Inside a hollow robot joint, up to eight leads in a bundle 40 mm across pass up through a shaft that turns at up to 1,180 rpm in grease. The robot's purge air rises beside the leads. This part keeps leads and grease apart. Heights count from its lower end. A flange of the reducer holds it, with a recess 64.4 mm wide and 3 mm deep, then a 54 mm bore up to 18 mm; a casting closes the recess from below. The fast shaft and its gear have a 58 mm bore from 18 to 130 mm. At 141 to 156 mm a plate with a 54.4 mm bore swings round it by ±150° at 120°/s. A rubber cable clamp begins at 161 mm. Both ends must hold grease in. The yearly need is 400.

Leads will touch the inside and a steel shaft spins just outside, so I choose acetal: it is smooth, takes grease, and turns cleanly from bar. The bore is 46 mm, which leaves air room round the 40 mm bundle. The outside is 53.9 mm, about 2 mm clear of the shaft all round.

A 64 × 3 mm flange fills the recess. The casting below traps it there, so no screws are needed.

Two O-ring grooves, 2.65 mm wide with a 51 mm root, close the grease room. The lower one, at 11 mm, squeezes a 2 mm ring by 25 % in the fixed bore. The upper one, at 147 mm, lies in the swinging plate, where the wider bore brings the squeeze down to 15 % and eases the sliding. Under the grooves 2.5 mm of wall remains. The 160 mm length ends 1 mm below the clamp, and the bore's edges are chamfered for the leads.

The model, in FreeCAD:

```python
"""Guide tube."""

import FreeCAD as App
import Part
from FreeCAD import Vector

UP = Vector(0, 0, 1)
O_GROOVE = (1.5, 2.65)
TUBE_D, TUBE_PLAY, TUBE_BORE, TUBE_FLANGE, TUBE_L = 54, 0.1, 46, (64, 3), 160
TUBE_CHAMFER = 1
TUBE_GROOVE_Z = (11, 147)


def turn(profile):
    """A solid turned about the z axis from (radius, height) points."""
    points = [Vector(r, 0, z) for r, z in profile]
    face = Part.Face(Part.makePolygon(points + points[:1]))
    return face.revolve(Vector(0, 0, 0), UP, 360)


def groove_root(d):
    return d - 2 * O_GROOVE[0]


def o_groove(d, z):
    """An O-ring's groove in a spigot of that size, from z up."""
    return turn(annulus(groove_root(d), d + 1, z, z + O_GROOVE[1]))


def annulus(bore, outside, z0, z1):
    return [(bore / 2, z0), (outside / 2, z0), (outside / 2, z1), (bore / 2, z1)]


bore_r = TUBE_BORE / 2
tube_r = (TUBE_D - TUBE_PLAY) / 2
flange_r = TUBE_FLANGE[0] / 2

TUBE_PROFILE = [
    (bore_r, TUBE_CHAMFER),
    (bore_r + TUBE_CHAMFER, 0),
    (flange_r, 0),
    (flange_r, TUBE_FLANGE[1]),
    (tube_r, TUBE_FLANGE[1]),
    (tube_r, TUBE_L - TUBE_CHAMFER),
    (tube_r - TUBE_CHAMFER, TUBE_L),
    (bore_r + TUBE_CHAMFER, TUBE_L),
    (bore_r, TUBE_L - TUBE_CHAMFER),
]

tube = turn(TUBE_PROFILE)
for z in TUBE_GROOVE_Z:
    tube = tube.cut(o_groove(TUBE_D, z))

result = tube
Part.show(result)
```
